- Carries a hand knob's turn to a small bevel gear deep inside a clock.
- Datum: the outer face of the front flange; distances ahead or behind.
- Runs in two punched 3.15 mm holes in 1 mm steel: the flange, and a tab 65 to 66 mm behind.
- The gear presses on behind the tab, from 66.1 to 78.3 mm. Its hub stops the shaft from being pulled out.
- A 5.2 mm sleeve crosses the line, with its axis 81.1 mm behind.
- The knob's rear face is 9 mm ahead, its bore is 8.5 mm deep, and its tip is 20 mm ahead.
- Loads: 40 N sideways at the knob's tip, 80 mN m of torque, and a push inward that must not reach the gear.
- Yearly quantity 50,000.

The sideways knock decides the diameter. 40 N acts 20 mm beyond the flange, so a 3 mm shaft sees 800/2.65 = 302 MPa. At 2.5 mm it would be 521 MPa, beyond half-hard brass. The torque adds only 15 MPa.

I head the shaft from brass wire. Brass runs well in punched steel holes, and heading forms the collar without turning the rest away. The collar is 6 mm across and 1 mm thick, and stands 0.1 mm ahead of the flange. A push on the knob stops there, while the gear's hub stops a pull, so no clips are needed.

The shaft is 94.6 mm long. It fills the knob's bore and ends 77.1 mm behind the flange, 1.4 mm short of the crossing sleeve. Both ends are chamfered 0.3 mm to lead into the holes, and knurls rolled near them grip gear and knob. The gear's knurl must stay under 3.10 mm to pass the bearings.

CAD program (CadQuery, mm):

```python
"""Time shaft. z = 0 is its rear end, 77.1 mm behind the flange's outer face, and +z points to the knob.
KNOB_X, AXLE and FRAME_FRONT are places in the clock; the flange's outer face lies at FRAME_FRONT."""

from math import cos, radians, sin
import cadquery as cq


def polar(r, angle, about=(0, 0)):
    return about[0] + r * cos(radians(angle)), about[1] + r * sin(radians(angle))


KNOB_X = 114
KNOB_BORE = 8.5  # it takes the knurled end of its shaft
MODULE = 0.6
PINION = 15
LAY_WHEEL = 90
CENTRES = MODULE * (PINION + LAY_WHEEL) / 2
LAY_WAY = 177
CHANGE_WAY = 136
AXLE = (78, 32)
LAY = polar(CENTRES, LAY_WAY, AXLE)
CHANGE = polar(CENTRES, CHANGE_WAY, LAY)
ROD = 3
ROD_CHAMFER = 0.3
END_PLAY = 0.1
FRAME_FRONT = 105
COLLAR_D = 6
COLLAR_T = 1

start, end, collar = CHANGE[0] + 4, KNOB_X + KNOB_BORE, FRAME_FRONT + END_PLAY

result = (
    cq.Workplane("XY")
    .circle(ROD / 2)
    .extrude(end - start)
    .edges("%CIRCLE")
    .chamfer(ROD_CHAMFER)
    .union(
        cq.Workplane("XY")
        .workplane(offset=collar - start)
        .circle(COLLAR_D / 2)
        .extrude(COLLAR_T)
    )
)
```
